One shaft carries the rotor, tachometer and encoder drive of a servo motor: it takes 1,500 N at the middle of its output end and 60 N m at peak, at up to 1,500 rpm. With z = 0 at the mounting flange's face, it bears a 32 k6 output end 60 long with a 10 x 8 x 50 key and M12 thread ahead of z = 0; a 38 mm lip seal at 2.5 to 9.5; ball bearings of 40 mm bore at 15 to 33 and 30 mm at 283 to 299, both held by circlips; and sheets of 45.03 mm bore at 57 to 209, between 6.35 mm end plates of 45 mm bore, with a 14 x 9 x 140 key. Behind follow a 16 mm hub at 319 to 338 with a 5 x 5 x 12 key and an M12 x 1.25 nut, and a 10 mm coupling from 376.5 to 384.5; 1,500 a year.

Stress does not decide much here: the load bends the 32 mm shoulder with 45 N m, or 14 MPa, and peak torque adds 9 MPa of shear. C45 is chosen because it also hardens where the seal runs. The shaft is turned from bar, and its seats are ground between centres.

A 50 mm collar from z = 33 to 50.65 gives the front bearing and the first end plate their shoulders. From there the diameters fall towards both ends, so everything slides on from its own side.

The seal's track is 38 mm, a step below the 40 mm journal, and the bearing passes it without touching. The rotor seat is 45.08 mm, which grips the sheets by 0.05 and the end plates by 0.08. It runs on to z = 221, so the rear plate can be pushed up to the stack wherever that ends.

All three keyways lie on one side and are milled in line.

The model, in build123d:

```python
"""Shaft."""

import math
from build123d import *

BEARING_GRIP = 0.012  # on the diameter, k5 journals
KEY_GRIP = 0.03  # P9 keyways
EDGE = 0.5  # chamfer at other turned edges
DRAFT = 2  # degrees; lean's default, which nothing on this shaft uses
COARSE = {2.5: 0.45, 3: 0.5, 4: 0.7, 5: 0.8, 8: 1.25, 12: 1.75}  # ISO 261 pitches
CORE_AT = 58
CORE_L = 150
ROTOR_L = 152
ROTOR_AT = CORE_AT - (ROTOR_L - CORE_L) / 2
END_PLATE_T = 6.35
END_PLATE_BORE = 45
FRONT_BEARING, FRONT_BEARING_AT = (40, 80, 18), 15  # 6208
REAR_BEARING, REAR_BEARING_AT = (30, 62, 16), 283  # 6206
SEAL = (38, 52, 7)
RETAINER_AT = FRONT_BEARING_AT + FRONT_BEARING[2]
HUB_AT = 319
HUB_L = 19
HUB_BORE = 16
END_D, END_L, END_THREAD = 32, 60, 28
CENTRE_D, CENTRE_BORE, CENTRE_DEPTH, TAIL_CENTRE_DEPTH = 18.1, 13, 9.5, 3  # 60 degree centres, on which the shaft is ground
SEAL_TRACK_L, SHAFT_COLLAR_D = 9, 50  # the seal's hardened track is a step below the journal, so that the bearing passes it untouched; its front face, at z = 0, is the shoulder for a hub on the output end
CORE_SEAT_D, CORE_SEAT_END = END_PLATE_BORE + 0.08, 221  # u6; the rear end plate is pushed up to the stack, wherever that ends
WAIST_D, JOURNAL_END, STUB_D, TAIL_D, SHAFT_END = 38, 303, 24, 10, 385
NUT_D = 12
NUT_THREAD_L = 10
NUT_RELIEF_D = 10.2
NUT_RELIEF_L = 2.5
NUT_AT = HUB_AT + HUB_L
HUB_SEAT_END = NUT_AT - NUT_RELIEF_L
END_KEY, CORE_KEY, HUB_KEY = (10, 8, 50, 5), (14, 9, 140, 5.5), (5, 5, 12, 3)  # width, height, length, depth in the shaft
KEYS = [(END_KEY, END_D, -END_L / 2), (CORE_KEY, END_PLATE_BORE, ROTOR_AT + ROTOR_L / 2), (HUB_KEY, HUB_BORE, (HUB_AT + HUB_SEAT_END) / 2)]
FRONT_CLIP, REAR_CLIP = (37.5, 1.85, 1.75, 6, 4.4, 2.5), (28.6, 1.6, 1.5, 5, 3.5, 2)
CLIP_GROOVES = [(FRONT_CLIP, FRONT_BEARING_AT - FRONT_CLIP[1]), (REAR_CLIP, REAR_BEARING_AT + REAR_BEARING[2])]


def lean(depth, angle=DRAFT):
    """How far a line at that angle moves sideways over that depth; here for the cones of the centres."""
    return depth * math.tan(math.radians(angle))


def outline(points, plane=Plane.XY):
    """A face through (x, y) corners; a third number rounds that corner."""
    with BuildSketch(plane) as face:
        with BuildLine():
            Polyline(*[p[:2] for p in points], close=True)
        make_face()
        for x, y, *radius in points:
            if radius:
                fillet(face.vertices().sort_by_distance((x, y, 0))[0], radius[0])
    return face.sketch


def section(points):
    """The half section of a round piece, through (radius, z) corners."""
    return outline(points, Plane.XZ)


def ring_section(inside, outside, z0, z1):
    return section([(inside / 2, z0), (outside / 2, z0), (outside / 2, z1), (inside / 2, z1)])


def drilled_depth(size, thread):
    """A blind hole is drilled two and a half pitches past its thread."""
    return thread + 2.5 * COARSE[size]


def tapped_hole(size, thread):
    """A blind tapped hole, down from z = 0: the thread at its major diameter, then the tap drill with its 140 degree point."""
    core, depth = (size - COARSE[size]) / 2, drilled_depth(size, thread)
    with BuildPart() as hole:
        revolve(section([(0, 0), (size / 2, 0), (size / 2, -thread), (core, -thread), (core, -depth), (0, -depth - 0.364 * core)]), Axis.Z)
    return hole.part


def bored(contour):
    """The section that a boring tool takes out along that contour."""
    return section([(0, contour[0][1]), *contour, (0, contour[-1][1])])


END_PLATE_AT = ROTOR_AT - END_PLATE_T
FRONT_JOURNAL_R, REAR_JOURNAL_R = (FRONT_BEARING[0] + BEARING_GRIP) / 2, (REAR_BEARING[0] + BEARING_GRIP) / 2
SHAFT_FRONT = [(END_D / 2, -END_L, 0, 1), (SEAL[0] / 2, 0, SEAL_TRACK_L, 1), (FRONT_JOURNAL_R, SEAL_TRACK_L, RETAINER_AT, EDGE), (SHAFT_COLLAR_D / 2, RETAINER_AT, END_PLATE_AT, EDGE)]
SHAFT_REAR = [((TAIL_D - 0.02) / 2, SHAFT_END, NUT_AT + NUT_THREAD_L, EDGE), (NUT_D / 2, NUT_AT + NUT_THREAD_L, HUB_SEAT_END, EDGE), ((HUB_BORE - 0.02) / 2, HUB_SEAT_END, HUB_AT, EDGE),
              (STUB_D / 2, HUB_AT, JOURNAL_END, EDGE), (REAR_JOURNAL_R, JOURNAL_END, REAR_BEARING_AT, EDGE), (WAIST_D / 2, REAR_BEARING_AT, CORE_SEAT_END, EDGE), (CORE_SEAT_D / 2, CORE_SEAT_END, END_PLATE_AT, 1)]
END_CENTRE = [(CENTRE_D / 2, -END_L), (CENTRE_BORE / 2, lean((CENTRE_D - CENTRE_BORE) / 2, 60) - END_L), (CENTRE_BORE / 2, CENTRE_DEPTH - END_L)]
TAIL_CENTRE = [(0, SHAFT_END - TAIL_CENTRE_DEPTH), (lean(TAIL_CENTRE_DEPTH, 30), SHAFT_END), (0, SHAFT_END)]


def stepped(steps):
    """The contour over steps of a shaft, each with its chamfer."""
    return [p for r, start, end, edge in steps for p in ((r - edge, start), (r, start + math.copysign(edge, end - start)), (r, end))]


def key_place(key, diameter, station):
    """The floor of a keyway, on the underside of the shaft."""
    return Location(Plane((0, key[3] - diameter / 2, station), x_dir=(0, 0, 1), z_dir=(0, -1, 0)))


with BuildPart() as shaft:
    revolve(section([(0, -END_L), *stepped(SHAFT_FRONT), *stepped(SHAFT_REAR)[::-1], (0, SHAFT_END)]), Axis.Z)
    for (groove, width, *_), station in CLIP_GROOVES:
        revolve(ring_section(groove, groove + 5, station, station + width), Axis.Z, mode=Mode.SUBTRACT)
    revolve(ring_section(NUT_RELIEF_D, NUT_D + 1, HUB_SEAT_END, NUT_AT), Axis.Z, mode=Mode.SUBTRACT)
    for key, diameter, station in KEYS:
        with BuildSketch(Plane(key_place(key, diameter, station))):
            SlotOverall(key[2], key[0] - KEY_GRIP)
        extrude(amount=key[1], mode=Mode.SUBTRACT)
    with Locations(Location((0, 0, -END_L), (180, 0, 0))):
        add(tapped_hole(12, END_THREAD), mode=Mode.SUBTRACT)
    revolve(bored(END_CENTRE), Axis.Z, mode=Mode.SUBTRACT)
    revolve(section(TAIL_CENTRE), Axis.Z, mode=Mode.SUBTRACT)

result = shaft.part
```
